- Closes the top hatch of a camera drone's hull; opened by hand at each battery change.
- Datum: the hull's ledge, a flat ring round a 200 mm hatch. A recess wall rises from it at 211 mm diameter, opening 3° outward.
- A foam gasket lies on the ledge: 201 to 210 mm in diameter, 4 mm thick, to be squeezed by about a third.
- At the tail a hinge leaf, and opposite it a latch keeper. Each sits on the outside, about 9 mm above the ledge, with two M2 screws 11 mm apart, which hold in 2 mm tapped plates bonded inside. The latch pulls with up to 150 N.
- Inside, the battery's top lies 1 mm above the ledge. A satellite receiver, 50 mm across and 14 mm high, hangs on a 3 mm pad under the centre, with at least 15 mm left over the battery. It must receive through this part.
- Sun and showers; low mass matters.
- 100 a year.

The receiver rules out metal and carbon, and sun favours ASA. At 100 a year, vacuum forming over one raised tool suits a shallow dome.

The wall is 1.4 mm; forming stretches the sheet over about 15% more area, so it starts at 1.6 mm. The crown stands 34.6 mm above the foot, which holds the receiver with 18 mm left over the battery. The foot is 209 mm across, so it drops into the 211 mm recess with about 1 mm all round. It rests 2.7 mm above the ledge and squeezes the 4 mm gasket by 1.3 mm. The short edge leans in by 3° towards the top, so that the sheet leaves the tool, and a 3.5 mm radius turns it into the dome.

Hinge leaf and keeper need flat seats on a curved skin, so two flats are formed 0.8 mm deep, each with two 2.4 mm holes.

The weak point is stiffness. Held at only two places, so thin a dome bows: without a stiffener, less than 1 N lifts its sides by the whole 1.3 mm of squeeze, while even soft foam, at 10 kPa under a foot 1.4 mm wide, pushes back with 9 N. The gasket would then be loose at the sides and let showers in. So a glass-laminate ring is bonded under the dome, 154 mm outside and 142 mm inside. Its top is bevelled to the dome, which makes it 8 mm high at the outside and 10.5 mm at the inside, and it adds about 48 g. The glue is elastic polyurethane, as ASA grows more in the sun than the laminate.

With the foot at 104 mm radius and the ring at 74 mm, of 18,000 N/mm² and 400 mm⁴, the foam's 9 N lifts the sides by about 9 × 104⁴ / (2π × 74 × 18,000 × 400) = 0.3 mm. That leaves 1.0 mm of squeeze there, a quarter of the gasket's thickness, which still keeps showers out. Firmer foam would lift them further, so the gasket's designer is asked for foam of at most 10 kPa when squeezed by a third.

The ring ends about 12 mm above the battery. The receiver's lead runs outward under the dome, so its designer is asked to lead it beneath the ring, up to 7 mm lower than straight across.

The part in OpenSCAD (millimetres):

```openscad
// Lid. The origin is on the hatch's axis, 35.7 mm below the ledge; z is up, and the nose is at -y.

$fn = 96;
ROUND_FN = 240;                                // for the revolved dome
CURVE_STEPS = 12;                              // between two points of the hull's line
eps = 0.01;

NOSE = 270;
TAIL = 90;
M2_CLEAR = 2.4;
HULL = [[0, 73], [50, 67], [85, 54], [105, 41], [122, 20], [128, -4], [123, -35], [111, -66], [96, -93]];
HULL_ENDS = [[1, 0], [-0.55, -0.83]];
LID_WALL = 1.4;
LID_R = 105;
LID_GAP = 1;
LID_FOOT_Z = 38.4;
LID_CORNER = 3.5;
RIM_DRAFT = 3;
// glass-laminate ring, bonded under the dome to stiffen it, and the height of its underside
RING_D = 154;
RING_BORE = 142;
RING_Z = 48.3;
HINGE_AT = 33.5;
KEEPER_AT = 45;
PAD_FLAT = 0.8;
HINGE_REACH = 9.5;
HINGE_PIN_Z = 2.5;
HINGE_BEND = 13.5;
FITTING_PITCH = 11;

function unit(v) = v / norm(v);

// The velocities at the points of a smooth cubic spline, refined from a first guess.
function refine(p, m, rounds = 40) =
    rounds == 0 ? m :
    refine(p, [for (i = [0 : len(p) - 1])
        i == 0 || i == len(p) - 1 ? m[i] :
        let (a = norm(p[i] - p[i - 1]), b = norm(p[i + 1] - p[i]))
        (3 * (b / a * (p[i] - p[i - 1]) + a / b * (p[i + 1] - p[i]))
            - b * m[i - 1] - a * m[i + 1]) / (2 * (a + b))
    ], rounds - 1);

function velocities(p) =
    let (last = len(p) - 1)
    refine(p, [for (i = [0 : last])
        i == 0 ? unit(HULL_ENDS[0]) : i == last ? unit(HULL_ENDS[1]) : [0, 0]]);

// Point and direction on a spline; u counts its spans.
function spline_point(p, m, u) =
    let (i = min(floor(u), len(p) - 2), f = u - i, h = norm(p[i + 1] - p[i]))
    (1 + 2 * f) * (1 - f) * (1 - f) * p[i] + f * f * (3 - 2 * f) * p[i + 1]
        + h * f * (1 - f) * ((1 - f) * m[i] - f * m[i + 1]);

function spline_way(p, m, u) =
    let (i = min(floor(u), len(p) - 2), f = u - i, h = norm(p[i + 1] - p[i]))
    unit(6 * f * (1 - f) * (p[i + 1] - p[i])
        + h * ((1 - f) * (1 - 3 * f) * m[i] + f * (3 * f - 2) * m[i + 1]));

HULL_WAYS = velocities(HULL);

// A smooth (r, z) line through the hull's points, moved inward by inset.
function curve(inset = 0) =
    let (
        p = [for (i = [0 : len(HULL) - 1])
            let (w = unit(HULL_WAYS[i])) HULL[i] + inset * [w[1], -w[0]]],
        m = velocities(p)
    )
    [for (k = [0 : CURVE_STEPS * (len(p) - 1)]) spline_point(p, m, k / CURVE_STEPS)];

// The place along the hull's line at this height.
function hull_at(z, low = 0, high = len(HULL) - 1, rounds = 32) =
    let (middle = (low + high) / 2)
    rounds == 0 ? low :
    spline_point(HULL, HULL_WAYS, middle)[1] > z
        ? hull_at(z, middle, high, rounds - 1)
        : hull_at(z, low, middle, rounds - 1);

// A flat on the hull: x along the seam, y up the slope.
module on_pad(z, angle) {
    u = hull_at(z);
    point = spline_point(HULL, HULL_WAYS, u);
    way = spline_way(HULL, HULL_WAYS, u);
    rotate([0, 0, angle])
        translate([point[0], 0, point[1]])
            rotate([atan2(-way[1], way[0]), 0, 90])
                translate([0, 0, -PAD_FLAT])
                    children();
}

module on_lid_fittings() {
    on_pad(HINGE_AT, TAIL)
        translate([0, HINGE_REACH, HINGE_PIN_Z])
            rotate([-HINGE_BEND, 0, 0])
                translate([0, HINGE_REACH, -HINGE_PIN_Z])
                    children();
    on_pad(KEEPER_AT, NOSE)
        children();
}

// Half the hull's section, carried past the axis.
module hull_section(inset = 0) {
    line = curve(inset);
    polygon(concat([[-10, line[len(line) - 1][1]], [-10, line[0][1]]], line));
}

module lid_section(inset, skirt) {
    edge = LID_R - LID_GAP / 2 - inset;
    draft = tan(RIM_DRAFT);
    corner = LID_CORNER - inset;
    below = skirt + 10;
    difference() {
        intersection() {
            offset(r = corner) offset(delta = -corner)
                intersection() {
                    hull_section(inset);
                    polygon([
                        [-10, LID_FOOT_Z - below],
                        [edge + below * draft, LID_FOOT_Z - below],
                        [edge - 50 * draft, LID_FOOT_Z + 50],
                        [-10, LID_FOOT_Z + 50]
                    ]);
                }
            translate([0, LID_FOOT_Z - skirt])
                square([LID_R, 50]);
        }
        if (inset > 0)      // the ring stays, drawn as one with the dome
            translate([RING_BORE / 2, RING_Z])
                square([(RING_D - RING_BORE) / 2, HULL[0][1] - RING_Z + eps]);
    }
}

// The crown with its turned-down edge, which a skirt lengthens: the skin, or with an inset the room inside, less the ring.
module lid_solid(inset = 0, skirt = 0) {
    difference() {
        rotate_extrude($fn = ROUND_FN)
            lid_section(inset, skirt);
        on_lid_fittings()
            translate([-22, -18, -inset])
                cube([44, 36, 1.2 * PAD_FLAT]);
    }
}

difference() {
    lid_solid();
    lid_solid(LID_WALL, 1);
    on_lid_fittings()
        for (s = [-1, 1])
            translate([s * FITTING_PITCH / 2, 0, 0])
                cylinder(d = M2_CLEAR, h = 4 * LID_WALL, center = true);
}
```
